Design the tilting frame that carries a camera over a pan-tilt head. Datum: the middle of the tilt axis, x along it.

It straddles a housing 141 mm wide and 92 deep, whose crown has a 68 mm radius about the axis. Below stands a fixed drum, 122 mm across, rim at z -38. The frame tilts 75° each way, and 77.5° at the stop.

The tilt shaft ends at x ±72.4, and the frame is lowered over it. Hubs with 20 mm sleeves then enter from both sides; their flanges seat at x ±81 with four M4 on radius 14.25, at 45° to the z axis. The right one transmits up to 13 N m, the left one none. Covers seat at x ±85.5, on M3 screws at y ±44.5, z -55 and y ±49, z 61.5.

The load is 6.8 kg, on a plate and thin pad over z 72.5, held by four M4 on 72 x 76 mm. Two screw heads, 11.1 mm across, hang from the plate at y ±25, down to z 70.7. Indoors; 2,000 a year.

Table, two legs and their bosses come as one A380 die casting, which leaves little to machine at 2,000 a year. The hub seats are reamed together through both legs, so they stay in line.

The table is 3 mm thick, 1.5 mm above the housing's crown, with 8 mm ribs where the housing leaves room. Each leg is hollow from outside, so a slide forms it, with 3 mm walls and thin ribs from the hub boss. The four hub screws share 13 / (4 x 0.01425) = 228 N each.

A skirt stiffens the table's front and back edges. It reaches down to z 41 at the legs but only to 52 in the middle. Were it straight at 41, at 75° it would stand 55 mm ahead of the pan axis and below the drum's rim, inside the drum's 61 mm radius.

Eyes 13 mm across take the hanging screw heads, and a 7.1 mm slot joins them.

CAD program (CadQuery, mm):

```python
"""Yoke."""

import math
import cadquery as cq

PITCH = {1.6: 0.35, 2: 0.4, 3: 0.5, 4: 0.7, 5: 0.8, 6: 1, 6.35: 1.27}
WALL, INSIDE_R = 2.5, 0.8  # mouldings and die castings


def polar(r, angle):
    return r * math.cos(math.radians(angle)), r * math.sin(math.radians(angle))


def corners(x, y):
    return [(x, y), (-x, y), (-x, -y), (x, -y)]


SIDES = [0, 180]  # right and left
TABLE_Z = 72.5
TABLE_Y = 60.5
TABLE_T = 3
LEG_IN, LEG_OUT, LEG_DRAFT, LEG_DROP, LEG_R = 72, 85.5, 0.7, 62, 50
SKIRT_MIDDLE, SKIRT_END, SKIRT_IN = 52, 41, 55
SLOT_W, SLOT_L, SLOT_EYE, CAMERA_SCREWS = 7.1, 63.5, 13.5, [(0, -25), (0, 25)]  # for 1/4-20 camera screws, whose heads pass the eyes at its ends
TABLE_HOLES = corners(36, 38)
TABLE_RIBS, RIB_H, LEG_RIBS, LEG_POST = (-38, 38), 8, (0, 66, 114, 180), 8.5
LEG_WINDOW = (72, 31, -41.5)  # wide, high, middle
LEG_BOSS = 38
LEG_BOSS_X = 81
HUB_SLEEVE = 20
HUB_HOLES = [polar(14.25, 45 + 90 * k) for k in range(4)]
COVER_LOW_HOLES = [(-44.5, -55), (44.5, -55)]
COVER_TOP_HOLES = [(-49, 61.5), (49, 61.5)]


def tapped(places, d, depth):
    """Blind threads below the workplane, with the tap drill three pitches deeper."""
    thread = places.circle(d / 2).extrude(-depth)
    drill = places.circle(round(d - PITCH[d], 1) / 2).extrude(-depth - 3 * PITCH[d])
    return thread.union(drill)


def leg_outline(x, inset=0, top=TABLE_Z, corner=0):
    """A leg seen from the side: it narrows from the table to a round end."""
    reach = math.hypot(TABLE_Y, TABLE_Z + LEG_DROP)
    lean = math.degrees(math.atan2(TABLE_Y, TABLE_Z + LEG_DROP) - math.asin(LEG_R / reach))
    y, z = polar(LEG_R - inset, -lean)
    wide = y + (top - inset + LEG_DROP - z) * math.tan(math.radians(lean))
    high = top - inset
    outline = cq.Workplane("YZ", origin=(x, 0, 0)).moveTo(y, z - LEG_DROP)
    if corner:
        back = corner / math.tan(math.radians(45 - lean / 2))
        along, down = polar(back, 90 - lean)
        outline = (
            outline.lineTo(wide - along, high - down)
            .tangentArcPoint((wide - back, high), relative=False)
            .lineTo(back - wide, high)
            .tangentArcPoint((along - wide, high - down), relative=False)
        )
    else:
        outline = outline.lineTo(wide, high).lineTo(-wide, high)
    return (
        outline.lineTo(-y, z - LEG_DROP)
        .threePointArc((0, inset - LEG_R - LEG_DROP), (y, z - LEG_DROP))
        .close()
    )


def between_legs(grow=0):
    """The room between the legs seen from the front, up to the table's underside."""
    top, foot = TABLE_Z - TABLE_T, -LEG_DROP - LEG_R - 1
    wide = LEG_IN + grow + (top - foot) * math.tan(math.radians(LEG_DRAFT))
    return [(wide, foot), (LEG_IN + grow, top), (-LEG_IN - grow, top), (-wide, foot)]


def leg_pocket():
    """The hollow of the right leg as its slide forms it, less bosses and ribs, with the window."""
    deep = LEG_OUT - LEG_IN
    draft = deep * math.tan(math.radians(2))
    rib_draft = deep / 2 * math.tan(math.radians(3))
    outer = leg_outline(LEG_OUT, TABLE_T, corner=3).val()
    inner = leg_outline(LEG_IN, TABLE_T + draft, corner=3 - draft).val()
    pocket = cq.Workplane(obj=cq.Solid.makeLoft([outer, inner]))
    pocket = pocket.cut(
        cq.Workplane("XZ", origin=(0, TABLE_Y, 0))
        .polyline(between_legs(TABLE_T))
        .close()
        .extrude(2 * TABLE_Y)
    )
    pocket = pocket.cut(
        cq.Workplane("YZ", origin=(LEG_BOSS_X, 0, 0))
        .circle(LEG_BOSS / 2)
        .workplane(offset=-deep)
        .circle(LEG_BOSS / 2 + draft)
        .loft()
    )
    for angle in LEG_RIBS:
        pocket = pocket.cut(
            cq.Workplane("YZ", origin=(LEG_BOSS_X - 0.5, 0, 0))
            .transformed(rotate=(0, 0, angle))
            .center(LEG_BOSS / 2 - 2 + TABLE_Z / 2, 0)
            .rect(TABLE_Z, WALL - 0.5)
            .workplane(offset=-deep / 2)
            .rect(TABLE_Z + 2 * rib_draft, WALL - 0.5 + 2 * rib_draft)
            .loft()
        )
    for y, z in COVER_LOW_HOLES + COVER_TOP_HOLES:
        pocket = pocket.cut(
            cq.Workplane("YZ", origin=(LEG_OUT, y, z))
            .circle(LEG_POST / 2)
            .workplane(offset=-deep)
            .circle(LEG_POST / 2 + draft)
            .loft()
        )
    pocket = (
        pocket.faces()
        .filter(lambda f: LEG_IN <= f.Center().x <= LEG_IN + 2 * TABLE_T and f.normalAt().x < -0.99)
        .edges()
        .fillet(INSIDE_R)
    )
    half = cq.Workplane("XY").box(4 * LEG_OUT, 2 * TABLE_Y, 4 * LEG_OUT, centered=(True, False, True))
    pocket = pocket.intersect(half).mirror("XZ", union=True)
    window = (
        cq.Workplane("YZ", origin=(LEG_OUT, 0, LEG_WINDOW[2]))
        .placeSketch(cq.Sketch().rect(*LEG_WINDOW[:2]).vertices().fillet(5))
        .extrude(-deep, taper=2)
    )
    return pocket.union(window)


def yoke_room():
    """All that lies between the legs and under the table."""
    under = TABLE_Z - TABLE_T
    front = cq.Workplane("XZ", origin=(0, TABLE_Y + 1, 0))
    skirt = (
        front.polyline([
            (0, SKIRT_MIDDLE),
            (2 * LEG_IN, 2 * SKIRT_END - SKIRT_MIDDLE),
            (0, 2 * TABLE_Z),
            (-2 * LEG_IN, 2 * SKIRT_END - SKIRT_MIDDLE),
        ])
        .close()
        .extrude(2 * (TABLE_Y + 1))
    )
    room = (
        front.polyline(between_legs())
        .close()
        .extrude(2 * (TABLE_Y + 1))
        .cut(skirt)
        .edges("|Y")
        .filter(lambda e: 0 < e.Center().z < SKIRT_MIDDLE - 1)
        .fillet(5)
    )
    room = room.union(
        cq.Workplane("XY", origin=(0, 0, under))
        .placeSketch(cq.Sketch().rect(2 * LEG_IN - 0.6, 2 * SKIRT_IN).vertices().fillet(2))
        .extrude(SKIRT_END - 8 - under, taper=-1)
    )
    ribs = (
        cq.Workplane("XY", origin=(0, 0, under - RIB_H))
        .pushPoints([(0, y) for y in TABLE_RIBS])
        .rect(2 * LEG_OUT, WALL - 0.5)
        .extrude(RIB_H + 1, taper=-3)
    )
    posts = (
        cq.Workplane("XY", origin=(0, 0, under - RIB_H))
        .pushPoints(TABLE_HOLES)
        .circle(LEG_POST / 2)
        .extrude(RIB_H + 1, taper=-3)
    )
    return room.cut(ribs.union(posts)).faces(">Z").edges().fillet(INSIDE_R)


def yoke_body():
    """Table and legs, before the legs are hollowed."""
    table = cq.Workplane("XY", origin=(0, 0, TABLE_Z))
    slot = table.slot2D(SLOT_L, SLOT_W, 90).extrude(-TABLE_T, taper=-3)
    eyes = table.pushPoints(CAMERA_SCREWS).circle(SLOT_EYE / 2 - 0.25).extrude(-TABLE_T, taper=-3)
    return leg_outline(-LEG_OUT).extrude(2 * LEG_OUT).cut(yoke_room()).cut(slot.union(eyes))


yoke = yoke_body()
pocket = leg_pocket()
hub_screws = (
    cq.Workplane("YZ", origin=(LEG_BOSS_X, 0, 0))
    .pushPoints(HUB_HOLES)
    .circle(2)
    .extrude(LEG_IN - LEG_BOSS_X)
)
cover_screws = tapped(
    cq.Workplane("YZ", origin=(LEG_OUT, 0, 0)).pushPoints(COVER_LOW_HOLES + COVER_TOP_HOLES), 3, 6.5
)
for side in SIDES:
    for tool in (pocket, hub_screws, cover_screws):
        yoke = yoke.cut(tool.rotate((0, 0, 0), (0, 0, 1), side))
yoke = yoke.cut(
    cq.Workplane("YZ", origin=(-LEG_BOSS_X, 0, 0)).circle(HUB_SLEEVE / 2).extrude(2 * LEG_BOSS_X)
)  # reamed in line
yoke = yoke.cut(
    cq.Workplane("XY", origin=(0, 0, TABLE_Z))
    .pushPoints(TABLE_HOLES)
    .circle(2)
    .extrude(-TABLE_T - RIB_H)
)

result = yoke
```
